- Sits on the short end of a reel's crank arm and offsets part of the knob's weight, so that the crank does not swing round by itself.
- Moment about the crank shaft: at least 1,500 g·mm.
- Place: 55.5 mm from the shaft, on the arm's outer face, which is the datum.
- The arm is aluminium, 4.76 mm thick and 14 mm wide there with a round end. It has a 5.1 mm through hole, countersunk to 6.4 mm on the far face.
- It must never come loose, and needs no servicing.
- Knuckles pass close to it, so no sharp edges.
- Bright look to match the reel; salt spray.
- 5,000 a year.

At 55.5 mm, 1,500 g·mm needs 27 g. In brass that is a short, thick button; in aluminium the same size would weigh only 10 g. I make it 22.4 mm across and 10 mm high. With its spigot it weighs about 32 g and gives some 1,770 g·mm.

It is turned from C260 brass, which is ductile enough to stake and takes bright chrome. A 5 mm spigot passes through the arm, and its end is spread into the countersink. That leaves the far face flush, and there is no screw to work loose.

The sides lean in slightly, to 20.6 mm at the top, and both rims are rounded to 0.9 mm for the knuckles. The button is wider than the arm's end and hides it from the front.

The model, in FreeCAD:

```python
"""Counterweight."""

import FreeCAD as App
import Part
from FreeCAD import Vector

ARM_T = 4.76
WEIGHT_D, WEIGHT_TOP, WEIGHT_H, WEIGHT_SPIGOT, FLARE = 22.4, 20.6, 10, 5, 0.7

weight = Part.makeCylinder(WEIGHT_D / 2, 1).fuse(
    Part.makeCone(WEIGHT_D / 2, WEIGHT_TOP / 2, WEIGHT_H - 1, Vector(0, 0, 1))
)
rims = [
    e for e in weight.Edges
    if isinstance(e.Curve, Part.Circle)
    and round(e.Curve.Center.z, 6) in (0, WEIGHT_H)
]
weight = weight.makeFillet(0.9, rims)

# The lower end of the spigot is spread into a countersink.
spigot = Part.makeCylinder(
    WEIGHT_SPIGOT / 2, ARM_T - FLARE, Vector(0, 0, -ARM_T + FLARE)
)
flare = Part.makeCone(
    WEIGHT_SPIGOT / 2 + FLARE, WEIGHT_SPIGOT / 2, FLARE, Vector(0, 0, -ARM_T)
)

result = weight.multiFuse([spigot, flare]).removeSplitter()
Part.show(result)
```
